The raised end of a chip conveyor stands on two legs with castors, and rolls out with its tank. Heights are from the floor; X is along the conveyor, from the leg's centre.

- Below: a 60 × 60 castor block with its top at 345.
- Above: a 40 × 40 pad on the conveyor's side meets the leg's inner face between 1010 and 1050.
- A strut 40 wide and 50 high arrives along X, centred at 572, and ends at X −25.
- A 40 × 40 tie to the other leg meets the inner face, centred at 420.
- All joints are welded.
- Load on each leg: 1.5 kN down, and 500 N along X at the floor when someone shoves it.
- Splashed with coolant. 80 a year.

A straight length of rectangular tube does this, sawn square at 705 mm to reach from the castor block to the top of the pad. I take 50 × 40 × 4 in S235, which welds well and needs no other work before powder coating.

The 50 mm side lies along the conveyor, because that is where the shove bends the leg. The strut's lower edge is 547 mm above the floor, so 500 N gives 274 N m. With a section modulus of about 8,290 mm³, the rounded corners allowed for, the stress is 33 MPa. The 1.5 kN of weight adds only 2 MPa.

The 40 mm side matches the strut's width, and the 50 mm face is flat for 40 mm between its rounded corners, as wide as the tie and the pad. The castor block closes the tube's lower end, so with an open top nearly a litre of splashed coolant could stand inside and rust the bare bore. I close the top with a plastic end plug for 50 × 40 × 4 tube, with a head that covers the walls. It is pressed in after powder coating, because the oven would melt it.

The model, in CadQuery:

```python
"""Conveyor leg. Z is the height from the floor; the leg's centre is at X 2410, Y 0.

A bought end plug, not modelled, closes the top.
"""

import cadquery as cq

TUBE_WALL = 4
LEG_X = 2410
LEG_Z = (290, 1050)
SOCKET_HEIGHT = 55

span = (LEG_Z[0] + SOCKET_HEIGHT, LEG_Z[1])
middle = (LEG_X, 0)
size = (50, 40)
length = span[1] - span[0]

member = (
    cq.Workplane("XY", origin=(*middle, span[0]))
    .rect(*size)
    .extrude(length)
    .edges("|Z")
    .fillet(TUBE_WALL + 1)
)
bore = (
    cq.Workplane("XY", origin=(*middle, span[0]))
    .rect(size[0] - 2 * TUBE_WALL, size[1] - 2 * TUBE_WALL)
    .extrude(length)
    .edges("|Z")
    .fillet(1)
)

result = member.cut(bore)
```
